The video antenna of a small drone needs a seat on the tail of the frame plate. 1,500 a year.

Datum: the plate's top at the tail screw, x aft. The plate is 3.5 mm thick. Its tail is 14 mm wide up to x -15, tapers to 7 mm at x -3 and ends round at x 3.3; ahead of x -21.8 it widens, with a 1.3 mm radius in each corner. An M3 screw passes down the datum axis into a 5.8 mm post below.

The socket's axis meets its seat at (-13.7, 0, 9.5) and leans back 35 degrees. It has a 6.35 mm thread and, below the seat, a flange of 16 x 5.8 mm with two M2 threads 12.2 mm apart, fore and aft. Its cable comes up through a window in the plate ahead of x -17.

The antenna is 77 mm long and weighs 8 g; allow 5 g. It must not swing round.

With one screw, something else has to stop the mount turning. I shape it as a cap over the tail, with 0.2 mm of play round the plate's outline and walls that reach 2.9 mm below it. The tapered tail then fixes the direction.

The load is small: 0.4 N, at worst at the antenna's tip, makes 31 N mm. The roof under the M3 screw is 2.2 mm thick, with ribs beside it.

The socket sits under a sloping shelf 3 mm thick, held by its two M2 screws from above. The space below is hollow, so flange and cable fit and the cable drops straight into the plate's window. The skirt's front stops at x -21.3, just short of the wider part of the plate, but not of the radii that lead into it: square inner corners would cut 0.09 mm into them. A 0.8 mm bevel on these corners keeps the 0.2 mm of play.

The shelf's front edge is cut square to the shelf, which leaves 2.1 mm of wall ahead of the front M2 hole. An upright edge at x -21.3 would leave none at the underside. The side walls lean out to this edge only above z 9.5: brought forward over their full height, they would foul screw heads in the plate's two M2 holes at x -24.3.

A hollow, sloping shape like this is printed, in PETG, standing on its skirt with supports inside. A crash on the long antenna may break the shelf; the mount is then replaced.

The part in OpenSCAD (millimetres):

```openscad
// Antenna mount.
// Origin on the plate's top, at the tail screw. It sits over the plate's tail like a cap.

$fn = 96;

FOAM_T = 5;
BOTTOM_T = 2;
BAY_H = 23;
PLATE_T = 3.5;
BAY_Z = FOAM_T + BOTTOM_T;
PLATE_Z = BAY_Z + BAY_H;
DECK_Z = PLATE_Z + PLATE_T;
M2_HOLE = 2.2;
M3_HOLE = 3.2;
TAIL_X = 83;
TAIL_EDGE = [[68, 7, 4], [80, 3.5, 4], [86.3, 3.5, 3.2]];
ANTENNA_AT = [69.3, 0, 43];
ANTENNA_LEAN = 35;
SMA_D = 6.35;
SMA_HOLES = 12.2;
HOOD_T = 3;
MOUNT_ROOF = 2.2;
MOUNT_SKIRT = 2.9;
eps = 0.01;

shelf = [ANTENNA_AT[0] - TAIL_X, 0, ANTENNA_AT[2] - DECK_Z];
low = -PLATE_T - MOUNT_SKIRT;
front = side(-9.3, 0)[0];

// A point [x, z] of the leaning shelf.
function side(along, up) = [
    shelf[0] + along * cos(ANTENNA_LEAN) + up * sin(ANTENNA_LEAN),
    shelf[2] - along * sin(ANTENNA_LEAN) + up * cos(ANTENNA_LEAN)
];

function unit(v) = v / norm(v);
function flat(c) = [c[0], c[1]];

// The points of an arc that rounds the corner between the directions back and on.
function corner_arc(here, back, on, r) =
    let (
        half = acos(back * on) / 2,
        centre = here + unit(back + on) * r / sin(half),
        start = here + back * r / tan(half) - centre,
        from = atan2(start[1], start[0]),
        turn = (180 - 2 * half) * sign(cross(on, back)),
        steps = max(2, ceil($fn * abs(turn) / 360))
    )
    [for (i = [0:steps]) centre + r * [cos(from + turn * i / steps), sin(from + turn * i / steps)]];

// An outline from corners [x, y, radius].
function rounded(corners) =
    let (n = len(corners))
    [for (k = [0:n - 1])
        let (
            here = flat(corners[k]),
            r = corners[k][2],
            back = unit(flat(corners[(k + n - 1) % n]) - here),
            on = unit(flat(corners[(k + 1) % n]) - here)
        )
        each (r == 0 ? [here] : corner_arc(here, back, on, r))];

function other_side(corners) =
    [for (i = [len(corners) - 1:-1:0]) [corners[i][0], -corners[i][1], corners[i][2]]];

function both_sides(corners) = concat(corners, other_side(corners));

// Profiles drawn in x and z, or in y and z, extruded to both sides.
module along_y(width) {
    rotate([90, 0, 0]) linear_extrude(width, center = true) children();
}

module along_x(length) {
    rotate([90, 0, 90]) linear_extrude(length, center = true) children();
}

module cap() {
    intersection() {
        // the front edge is square to the shelf, which leaves a wall ahead of the M2 hole
        along_y(24)
            polygon(rounded([
                concat(side(-9.3, 0), [0]),
                concat(side(-9.3, -HOOD_T - 0.5), [0]),
                [front, 9.5, 0],
                [front, low + 3, 0],
                [front + 3, low, 0],
                [4.9, low, 0],
                [4.9, MOUNT_ROOF, 1],
                concat(side(12.7, 0), [0])
            ]));
        along_x(60)
            polygon(rounded([
                [-10, low, 0], [10, low, 0], [10, 1.5, 3],
                [3.9, 15.5, 0], [-3.9, 15.5, 0], [-10, 1.5, 3]
            ]));
        linear_extrude(60, center = true)
            polygon(rounded(both_sides([[-25, 10, 0], [-15, 10, 4], [-3, 5.2, 4], [4.9, 5.2, 4.4]])));
    }
}

// ribs beside the screw
module ribs() {
    translate([0, 0, low])
        linear_extrude(PLATE_T + MOUNT_SKIRT) {
            offset(r = 1) square([6 - 2, 14.4 - 2], center = true);
            translate([-5, 0]) square([6, 12], center = true);
        }
}

module plate_tail() {
    // the front corners are bevelled by 0.8, clear of the radii where the plate widens
    translate([0, 0, low - eps])
        linear_extrude(-low + eps)
            polygon(rounded(both_sides(concat(
                [[front - 1, 9, 0], [front + 0.8, 7.2, 0]],
                [for (c = TAIL_EDGE) [c[0] - TAIL_X + 0.2, c[1] + 0.2, c[2]]]
            ))));
}

// The room under the shelf, open to the plate's tail below.
module hood() {
    intersection() {
        along_y(16)
            polygon([
                side(-14, -HOOD_T), [front - 4, -eps],
                [side(9, -HOOD_T)[0], -eps], side(9, -HOOD_T)
            ]);
        translate([0, 0, -1])
            linear_extrude(21)
                polygon([[-30, -8], [-16, -7.2], [-6, -3.8], [-6, 3.8], [-16, 7.2], [-30, 8]]);
        along_x(60)
            polygon([
                [-8, 0], [-7, 0], [-7, -eps], [7, -eps], [7, 0], [8, 0],
                [8, 2], [3.1, 12.8], [3.1, 15], [-3.1, 15], [-3.1, 12.8], [-8, 2]
            ]);
    }
}

module shelf_hole(d) {
    translate([0, 0, -HOOD_T - 0.5]) cylinder(d = d, h = HOOD_T + 0.5 + eps);
}

module antenna_mount() {
    difference() {
        union() {
            cap();
            ribs();
        }
        plate_tail();
        hood();
        translate(shelf) rotate([0, ANTENNA_LEAN, 0]) {
            shelf_hole(SMA_D + 0.3);
            for (x = [-SMA_HOLES / 2, SMA_HOLES / 2])
                translate([x, 0, 0]) shelf_hole(M2_HOLE);
        }
        cylinder(d = M3_HOLE, h = 60, center = true);
    }
}

antenna_mount();
```
